- Dark surround of a robot's eye, which has to read from across a room.
- Datum: flat front of the stalk that carries it, on the eye's axis; z forward, in mm.
- A white disc, 32 mm across with a 4 mm thick rim, sits in it with its back at z 8.
- One M5 screw on the axis goes through disc and cup into the stalk, and holds both.
- A moving eyebrow sweeps past above; nothing may reach further than 22.3 mm from the axis.
- No load but the screw's clamping and an occasional finger.
- Two eyes per robot: 80 a year.

For the eye to read at a distance, the white needs a broad dark ring. The cup is 42 mm across, which leaves about 5 mm of black round the disc and 1.3 mm to the eyebrow's path.

It is turned from black acetal rod. The colour goes right through, so scratches do not show and no paint is needed, and a round part needs no mould at 80 a year.

The recess is 32.2 mm wide, so the disc drops in, and 4 mm deep, so the disc's rim ends level with the cup's front. Its floor is 8 mm thick and brings the eye forward of the stalk. A plain 5.5 mm hole lets the M5 screw through to its thread in the stalk. The outer front edge has a 2 mm chamfer, and the recess a 0.5 mm lead-in for the disc.

CAD program (FreeCAD, mm):

```python
"""Eye cup."""

import FreeCAD as App
import Part
from FreeCAD import Vector

CLEAR = {2: 2.4, 3: 3.6, 4: 4.8, 5: 5.5, 6: 6.6}  # ISO 273 clearance holes; coarse for M3 and M4, which join bent pieces
LEAD_IN = 0.5
EYE_D = 42
EYE_DEPTH = 12
EYE_CHAMFER = 2
EYE_RECESS = 32.2
IRIS_SINK = 4


def turned(profile):
    """Revolves (radius, z) corners about z."""
    points = [Vector(x, 0, z) for x, z in profile]
    face = Part.Face(Part.makePolygon(points + points[:1]))
    return face.revolve(Vector(0, 0, 0), Vector(0, 0, 1), 360)


r, recess, floor = EYE_D / 2, EYE_RECESS / 2, EYE_DEPTH - IRIS_SINK
cup = turned([(CLEAR[5] / 2, 0), (r, 0), (r, EYE_DEPTH - EYE_CHAMFER), (r - EYE_CHAMFER, EYE_DEPTH), (recess + LEAD_IN, EYE_DEPTH), (recess, EYE_DEPTH - LEAD_IN),
              (recess, floor), (CLEAR[5] / 2, floor)])

result = cup
Part.show(result)
```
